- Top of a robot's column: carries two arms and hides their drives. 300 a year.
- Datum: column axis at the joint with the tray below, z up. The column's radius is 67.
- Arm axes at (±60, −42). On each sits a reducer: flange 74 across, body 54, eight M3 screws on a 64 circle, input end 32.5 below the flange's seat. The input must stay above the joint.
- Each arm tilts its reducer with about 16 N m.
- Above each reducer turns a ring with a sealing rib, 82 in diameter and 1.5 wide, which ends 35 above the joint and must seal without touching.
- Each ring stops against a 5 mm pin, pressed into the housing at (±13, −40) and standing 6 out of its top.
- Each ring is screwed to its arm from below, on a 109 circle. Two of its screws never swing clear of the housing, and a key must still reach them.
- Two motor plates hang 2.5 below the joint on M4 screws at (±15, −22) and (±24, 34).
- A post for the cables hangs between them from an M6 thread at (0, −22).
- A shaft anchor under each arm axis needs two M4 threads and two holes for 3 mm dowels, all at radius 39.
- Six M4 screws come up through the tray into the housing, and two go down through the housing into the tray.
- The housing must return to the same place after service.
- Clean room; wafers pass above.

Both reducers must stand parallel, or the two hands would not travel level. So one block of 6061 holds them, with both seats cut in a single set-up and the inside hollowed from below.

It stands 36 above the joint and its pillars reach 2.5 below, 38.5 in all. The seats lie at 33.5, which puts the reducers' input ends 1 above the joint. Under each flange 6 of roof remains. The most loaded screw takes 4 × 16 / (8 × 0.064) = 125 N, little for an M3.

Round each arm the outline has a radius of 46 and the hollow 36. The 10 wall between gives the anchor's threads at 39 their metal. Behind, the outline follows the column's 67.

Three pillars come down from the roof to the motor plates. A groove 3 wide and 1.5 deep takes each rib. Two 4 mm dowels, 156 apart, put the housing back where it was.

CAD program (CadQuery, mm):

```python
"""Head housing. Both reach reducers sit in its roof; the motors hang from three pillars."""

import math
import cadquery as cq


def polar(radius, angle, about=(0, 0)):
    return about[0] + radius * math.cos(math.radians(angle)), about[1] + radius * math.sin(math.radians(angle))


def grid(xs, ys):
    return [(x, y) for x in xs for y in ys]


def pair(offset, middle=0):
    return middle - offset, middle + offset


REACH_BACK, REACH_OUT = -60, 65  # first link's angle ahead of the line through both shoulders
PITCH = {4: 0.7, 6: 1}
CLEAR = {3: 3.4, 4: 4.5}
COUNTERBORE = {4: 7.6}
HEAD_SINK = 4.5  # a counterbore that hides an M4 head
THIN_SHEET = 1.52
GRIP = 0.02
REAMING = 0.2  # the drill before a reamer is this much smaller
ARM_PIN = dict(d=3, length=10)  # the dowels that keep an arm's line; each stands half in either part
LEAD_IN = 0.5  # chamfer on bores and spigots
SEAM_EDGE = 0.4
LABYRINTH = dict(groove=3, deep=THIN_SHEET)  # at each arm joint a rib runs in a groove without touching
WAVE_14 = dict(od=74, bolts=64, count=8, body=54)
COLUMN_D = 134
COLUMN_BOLTS = 124
HOUSING_HEIGHT = 36
HEAD_RADIUS = 46
HOUSING_EDGE = 1
SHOULDER_X, SHOULDER_Y = 60, -42
SHOULDERS = grid(pair(SHOULDER_X), [SHOULDER_Y])
HOUSING_WALL, HOUSING_ROOF, REDUCER_SEAT = 10, 27.5, 33.5
TRAY_SCREWS = [(side * x, y) for side in pair(1) for x, y in (polar(41, -55, SHOULDERS[1]), polar(43, 55, SHOULDERS[1]), (36, SHOULDER_Y - 41))]
HOUSING_SCREWS = [polar(COLUMN_BOLTS / 2, a) for a in pair(15, 90)]
TRAY_DOWELS, TRAY_DOWEL = grid(pair(78), [1.5]), dict(d=4, length=12)  # the housing goes back on its tray where it was taught
SHOULDER_SEAL = 82  # the labyrinth's diameter
REACH_STOP = dict(radius=47, pin=5)
REACH_STOP_PINS = [(side * x, y) for side in pair(1) for x, y in [polar(REACH_STOP["radius"], 180 - (REACH_BACK + REACH_OUT) / 2, SHOULDERS[1])]]
MOTOR_PLATE = dict(pad=2.5, pillar=10, screws=[(15, -22), (24, 34)])  # the right one
MOTOR_PLATE_SCREWS = [(side * x, y) for x, y in MOTOR_PLATE["screws"] for side in pair(1)]
ANCHOR = dict(screws=[polar(39, a) for a in pair(36)], pins=[polar(39, a) for a in pair(22)])
ANCHOR_SCREWS, ANCHOR_PINS = ([(side * (SHOULDER_X + x), SHOULDER_Y + y) for side in pair(1) for x, y in at] for at in (ANCHOR["screws"], ANCHOR["pins"]))
COLUMN_POST_AT = (0, MOTOR_PLATE["screws"][0][1])
RING_BOLTS = 109
KEY_HOLE_D, KEY_HOLES = 6, [(side * x, y) for side in pair(1) for x, y in (polar(RING_BOLTS / 2, a, SHOULDERS[1]) for a in (79, 227))]  # through the head, for the ring screws that never swing clear of it


def rod(d, z0, z1, at):
    """Cylinders between two levels."""
    return cq.Workplane("XY", origin=(0, 0, z0)).pushPoints(at).circle(d / 2).extrude(z1 - z0)


def tap(size, z, depth, at):
    """Blind tapped holes up from level z; the drill goes two pitches further."""
    return rod(size, z, z + depth, at).union(rod(size - PITCH[size], z, z + depth + 2 * PITCH[size], at))


def dowel_holes(d, depth, at):
    """Reamed blind holes up from the seam; the drill goes 1 further."""
    drill = round(d) - REAMING
    hole = (
        cq.Workplane("XZ")
        .polyline([(0, 0), (d / 2, 0), (d / 2, depth), (drill / 2, depth), (drill / 2, depth + 1), (0, depth + 1 + 0.3 * drill)])
        .close()
        .revolve(360, (0, 0), (0, 1))
        .val()
    )
    return cq.Workplane("XY").pushPoints(at).eachpoint(lambda place: hole.moved(place))


def wraps(wheels):
    """A band runs anticlockwise round wheels (x, y, radius): the angle at which it meets each, and its wrap."""
    leaves = [math.degrees(math.atan2(b[1] - a[1], b[0] - a[0]) - math.acos((a[2] - b[2]) / math.dist(a[:2], b[:2]))) for a, b in zip(wheels, wheels[1:] + wheels[:1])]
    return [(leaves[k - 1], (leaves[k] - leaves[k - 1]) % 360) for k in range(len(wheels))]


def hull(*wheels):
    arcs = [[polar(r, meets + wrap * f, (x, y)) for f in (0, 0.5, 1)] for (x, y, r), (meets, wrap) in zip(wheels, wraps(wheels))]
    outline = cq.Workplane("XY").moveTo(*arcs[-1][-1])
    for start, middle, end in arcs:
        outline = outline.lineTo(*start).threePointArc(middle, end)
    return outline.close()


def head_outline(inset=0):
    return hull(*[(*at, HEAD_RADIUS - inset) for at in SHOULDERS], (0, 0, COLUMN_D / 2 - inset))


w, m = WAVE_14, MOTOR_PLATE

housing = (
    head_outline()
    .extrude(HOUSING_HEIGHT)
    .faces("<Z").edges().chamfer(SEAM_EDGE)
    .faces(">Z").edges().fillet(HOUSING_EDGE)
    .cut(head_outline(HOUSING_WALL).extrude(HOUSING_ROOF))
)

# A bar under both front screws, and a round one for each rear screw.
front_pillar = (
    cq.Workplane("XY", origin=(*COLUMN_POST_AT, -m["pad"]))
    .slot2D(2 * m["screws"][0][0] + m["pillar"], m["pillar"])
    .extrude(HOUSING_ROOF + m["pad"])
)
housing = (
    housing.union(front_pillar)
    .union(rod(m["pillar"], -m["pad"], HOUSING_ROOF, MOTOR_PLATE_SCREWS[2:]))
    .cut(tap(4, -m["pad"], 10, MOTOR_PLATE_SCREWS))
    .cut(tap(6, -m["pad"], 12, [COLUMN_POST_AT]))
)

reducer_seat = (
    cq.Workplane("XZ")
    .polyline([
        (0, HOUSING_ROOF),
        (w["body"] / 2, HOUSING_ROOF),
        (w["body"] / 2, REDUCER_SEAT - LEAD_IN),
        (w["body"] / 2 + LEAD_IN, REDUCER_SEAT),
        (w["od"] / 2 + 1, REDUCER_SEAT),
        (w["od"] / 2 + 1, HOUSING_HEIGHT),
        (0, HOUSING_HEIGHT),
    ])
    .close()
    .revolve(360, (0, 0), (0, 1))
)
reducer_bolts = (
    cq.Workplane("XY", origin=(0, 0, HOUSING_ROOF))
    .polarArray(w["bolts"] / 2, 0, 360, w["count"])
    .circle(CLEAR[3] / 2)
    .extrude(REDUCER_SEAT - HOUSING_ROOF)
)
labyrinth_groove = (
    cq.Workplane("XY", origin=(0, 0, HOUSING_HEIGHT))
    .circle((SHOULDER_SEAL + LABYRINTH["groove"]) / 2)
    .circle((SHOULDER_SEAL - LABYRINTH["groove"]) / 2)
    .extrude(-LABYRINTH["deep"])
)
for x, y in SHOULDERS:
    for tool in (reducer_seat, reducer_bolts, labyrinth_groove):
        housing = housing.cut(tool.translate((x, y, 0)))

housing = (
    housing.cut(rod(REACH_STOP["pin"] - GRIP, HOUSING_ROOF, HOUSING_HEIGHT, REACH_STOP_PINS))
    .cut(tap(4, 0, 11.5, ANCHOR_SCREWS))
    .cut(dowel_holes(ARM_PIN["d"] + GRIP, ARM_PIN["length"] / 2 + 1, ANCHOR_PINS))
    .cut(rod(KEY_HOLE_D, 0, HOUSING_HEIGHT, KEY_HOLES))
    .cut(tap(4, 0, 9, TRAY_SCREWS))
    .cut(dowel_holes(TRAY_DOWEL["d"] + GRIP, TRAY_DOWEL["length"] / 2 + 1, TRAY_DOWELS))
    .cut(rod(CLEAR[4], 0, HOUSING_HEIGHT, HOUSING_SCREWS))
    .cut(rod(COUNTERBORE[4], HOUSING_HEIGHT - HEAD_SINK, HOUSING_HEIGHT, HOUSING_SCREWS))
)

result = housing
```
